- Stands on the deck of a driverless truck and carries its touch screen.
- Datum: deck top at the front one of two M6 threads. The other is 26 behind it.
- Screen: 250 x 165 x 36, 1.1 kg, VESA 75 with M4 threads. The middle of its back is 176.5 above the deck and 2.5 ahead of the datum, leaning back 18°.
- A disconnect knob, 42 across and 51 high, stands 91 ahead of the datum and must be free to grip.
- The mast's foot begins 43 behind the datum.
- Load: people steady themselves on the screen with 200 N, forward or back, at worst on its top edge.
- Indoors, in full view. 200 a year.

Somebody's grip on the screen, not its weight, sizes this part. The top edge is about 266 above the deck, so 200 N gives 53 N m. A stem 36 wide and 8 thick has a section modulus of 384 mm³ and sees 138 MPa. Beside the front screw's hole the foot keeps 314 mm³ and sees 169, against 235 for S235.

Foot, stem and screen plate come from a single laser-cut blank, so there is no weld to crack or dress. One fold of 90° turns the stem up from the foot, a second one of 18° leans it back. The inner radius of 9 is slightly more than the thickness, which the steel folds without cracking.

The stem rises 28 ahead of the front screw. That keeps over 40 mm free behind the knob, while the foot ends 6 short of the mast. The head is a square of 95, enough for the 75 pattern with 10 mm of edge. All holes are drilled after folding, as the front one lies close to the bend.

CAD program (build123d, mm):

```python
"""Screen stand, drawn where it stands on the truck: x runs across, y backward, z up. The brief's datum lies at (0, 296, 635)."""

import math
from build123d import *

X = (1, 0, 0)
Z = (0, 0, 1)
CUT = Mode.SUBTRACT
CLEAR = {3: 3.4, 4: 4.5, 5: 5.5, 6: 6.6, 8: 9, 10: 11, 12: 13.5}  # clearance holes, ISO 273


def polar(radius, angle, centre=(0, 0)):
    return centre[0] + radius * math.cos(math.radians(angle)), centre[1] + radius * math.sin(math.radians(angle))


def grid(xs, ys):
    return [(x, y) for x in xs for y in ys]


def pair(half, middle=0):
    return middle + half, middle - half


HOOP_Y = 335
DECK_Z = 635
SCREEN_H = 165
SCREEN_TILT = 18
SCREEN_KNEE = (268, 733)
VESA = 75
STAND_T, STAND_W, STAND_HOLES = 8, 36, [(0, 296), (0, 322)]


def place(point, way=Z, x_dir=None):
    """A frame at point whose z axis runs along way."""
    return Plane(point, x_dir=x_dir, z_dir=way).location


def outline(*corners):
    """A polygon; a third number rounds that corner."""
    points = [c[:2] for c in corners]
    if sum(a[0] * b[1] - a[1] * b[0] for a, b in zip(points, points[1:] + points[:1])) < 0:
        points.reverse()
    with BuildSketch() as sketch:
        Polygon(*points, align=None)
        for x, y, radius in (c for c in corners if len(c) == 3 and c[2]):
            fillet(sketch.vertices().sort_by_distance((x, y, 0))[0], radius)
    return sketch.sketch


def shifted(points, by, closed=False):
    """A chain of points moved square to its right by that much."""
    ways = [(Vector(b) - Vector(a)).normalized() for a, b in zip(points, points[1:] + points[:1] * closed)]
    meeting = zip(ways[-1:] + ways, ways) if closed else zip(ways[:1] + ways, ways + ways[-1:])
    return [(p[0] + by * (a.Y + b.Y) / (1 + a.dot(b)), p[1] - by * (a.X + b.X) / (1 + a.dot(b))) for p, (a, b) in zip(points, meeting)]


def folded(points, thickness, radius):
    """The section of bent sheet: one face runs through points, the metal lies to their right; radius is the inner one."""
    other, near, far = shifted(points, thickness), [points[0]], []
    for a, b, c, twin in zip(points, points[1:], points[2:], other[1:]):
        right = (b[0] - a[0]) * (c[1] - b[1]) < (b[1] - a[1]) * (c[0] - b[0])
        near.append((*b, radius + thickness * right))
        far.append((*twin, radius + thickness * (not right)))
    return outline(*near, points[-1], other[-1], *far[::-1], other[0])


def holes(diameter, points):
    """Round holes in the open sketch."""
    with Locations(*points):
        Circle(diameter / 2, mode=CUT)


def boss(diameter, length, points=((0, 0, 0),), way=Z, mode=Mode.ADD):
    """Cylinders that start at points and run along way."""
    with Locations(*(place(p, way) for p in points)):
        Cylinder(diameter / 2, length, align=(Align.CENTER, Align.CENTER, Align.MIN), mode=mode)


def bore(diameter, depth, points=((0, 0, 0),), way=Z):
    boss(diameter, depth, points, way, CUT)


def level(points, z):
    return [(*p, z) for p in points]


SCREEN_PLACE = place((0, *SCREEN_KNEE), (0, *polar(1, 180 - SCREEN_TILT)), X) * Pos(0, SCREEN_H / 2, 0)
VESA_HOLES = grid(pair(VESA / 2), pair(VESA / 2))

y, z = SCREEN_KNEE
with BuildPart() as part:
    with BuildSketch(Plane.YZ):
        add(folded([(HOOP_Y - 2, DECK_Z), (y, DECK_Z), SCREEN_KNEE, polar(SCREEN_H / 2, 90 - SCREEN_TILT, SCREEN_KNEE)], STAND_T, STAND_T + 1))
    extrude(amount=STAND_W / 2, both=True)
    with BuildSketch(Plane(SCREEN_PLACE)):
        RectangleRounded(VESA + 20, VESA + 20, 8)
        holes(CLEAR[4], VESA_HOLES)
    extrude(amount=-STAND_T)
    bore(CLEAR[6], STAND_T, level(STAND_HOLES, DECK_Z))

result = part.part
```
